A camera head turns by driving a steel worm round a wheel that stands still on the head's post. Design the wheel; 60 a year.

Heights are from the upper face of the post's top bearing, whose inner ring is 23.8 mm outside and mustn't be touched beyond that. The post is 20 mm, with a flat 0.5 mm deep centred at 6 mm. A slotted nut at 19.5 mm clamps the stack down.

The worm has one right-handed start of module 0.7, a pitch radius of 5.5 mm and 20 degree flanks. Its axis passes 23 mm from the post's, at 15 mm. One turn of the head takes 50 turns of the worm, with up to 1.5 N m at the head. Views are always approached from one side.

A 3 × 2 mm magnet marks the home position. It needs a face that looks down at 11 mm, at a radius of 15.7 mm.

Fifty teeth of module 0.7 give a pitch radius of 17.5 mm, which with the worm's 5.5 mm makes the required 23 mm. At 1.5 N m the teeth carry 86 N, slowly. Phosphor bronze runs well against a steel worm, so I turn the blank from bar and hob it.

The teeth are 8 mm wide and slant by the worm's lead angle, 3.6 degrees. Backlash is 0.06 mm, which doesn't matter when a view is approached from one side. Their lower face falls at 11 mm, where the magnet is glued.

A 28 mm hub reaches down to the bearing. Its last millimetre narrows to 22.8 mm, so it presses on the inner ring only. A collar of the same diameter stands half a millimetre above the teeth and takes the nut.

The nut clamps the wheel, and an M4 set screw through the hub, on the post's flat, keeps it from creeping round.

CAD program (CadQuery, mm):

```python
"""Pan wheel. z = 0 is the middle of its teeth, level with the worm's axis and 15 mm above the bearing's upper face."""

from math import acos, atan2, cos, degrees, pi, radians, sin, tan
import cadquery as cq

TILT_Z = 912
PAN_BEARING = (20, 32, 7)
FLOOR_Z = (868, 874)
WORM_CENTRES = 23
WORM_RATIO = 50
WORM_MODULE = 0.7
WHEEL_FACE = 8
WORM_BACKLASH = 0.06
PAN_WHEEL_HUB = 28
WHEEL_SCREW_AT = 9
WORM_Z = TILT_Z - WORM_CENTRES
WHEEL_R = WORM_MODULE * WORM_RATIO / 2
WORM_R, WORM_LEAD = WORM_CENTRES - WHEEL_R, pi * WORM_MODULE
LEAD_ANGLE = degrees(atan2(WORM_LEAD, 2 * pi * WORM_R))  # 3.6 degrees: the worms lock themselves
WHEEL_LEAD = 2 * pi * WHEEL_R / tan(radians(LEAD_ANGLE))


def turn(*outline):
    """Revolves an outline of (radius, height) about z."""
    return cq.Workplane("XZ").polyline(outline).close().revolve(360, (0, 0), (0, 1))


def spur_outline(plane, teeth, module, backlash):
    """Involute teeth of 20 degrees, the first on +x, drawn on a workplane."""
    pitch, pressure = module * teeth / 2, radians(20)
    base, root, tip = pitch * cos(pressure), pitch - 1.25 * module, pitch + module
    involute = lambda a: tan(a) - a
    half = lambda r: (pi * module / 2 - backlash) / (2 * pitch) + involute(pressure) - involute(acos(min(base / r, 1)))
    at = lambda r, a: (r * cos(a), r * sin(a))
    low = max(base, root)
    mid, step = (low + tip) / 2, 2 * pi / teeth
    outline = plane.moveTo(*at(low, -half(low)))
    for k in range(teeth):
        a = k * step
        if low > root:
            outline = outline.lineTo(*at(low, a - half(low)))
        outline = (
            outline.threePointArc(at(mid, a - half(mid)), at(tip, a - half(tip)))
            .threePointArc(at(tip, a), at(tip, a + half(tip)))
            .threePointArc(at(mid, a + half(mid)), at(low, a + half(low)))
        )
        if low > root:
            outline = outline.lineTo(*at(root, a + half(low)))
        outline = outline.threePointArc(at(root, a + step / 2), at(root, a + step - half(low)))
    return outline.close()


def worm_wheel(bore, hub, back, front):
    """Its teeth slant by the worm's lead angle. The hub lies toward -z, and a collar toward +z."""
    r, half, twist = bore / 2, WHEEL_FACE / 2, 360 * WHEEL_FACE / WHEEL_LEAD
    teeth = (
        spur_outline(cq.Workplane("XY", origin=(0, 0, -half)), WORM_RATIO, WORM_MODULE, WORM_BACKLASH)
        .twistExtrude(WHEEL_FACE, twist)
        .rotate((0, 0, 0), (0, 0, 1), -twist / 2)
    )
    body = turn((0, -back), (r + 1.4, -back), (r + 1.4, 1 - back), (hub / 2, 1 - back), (hub / 2, 0), (r + 1.4, 0), (r + 1.4, front), (0, front))
    hole = turn((0, -back), (r + 0.31, -back), (r + 0.01, 0.3 - back), (r + 0.01, front), (0, front))
    screw = cq.Workplane("XZ", origin=(0, hub / 2, -WHEEL_SCREW_AT)).circle(4 / 2).extrude(hub / 2)
    return teeth.union(body).cut(hole).cut(screw)


result = worm_wheel(PAN_BEARING[0], PAN_WHEEL_HUB, WORM_Z - FLOOR_Z[1], 4.5)
```
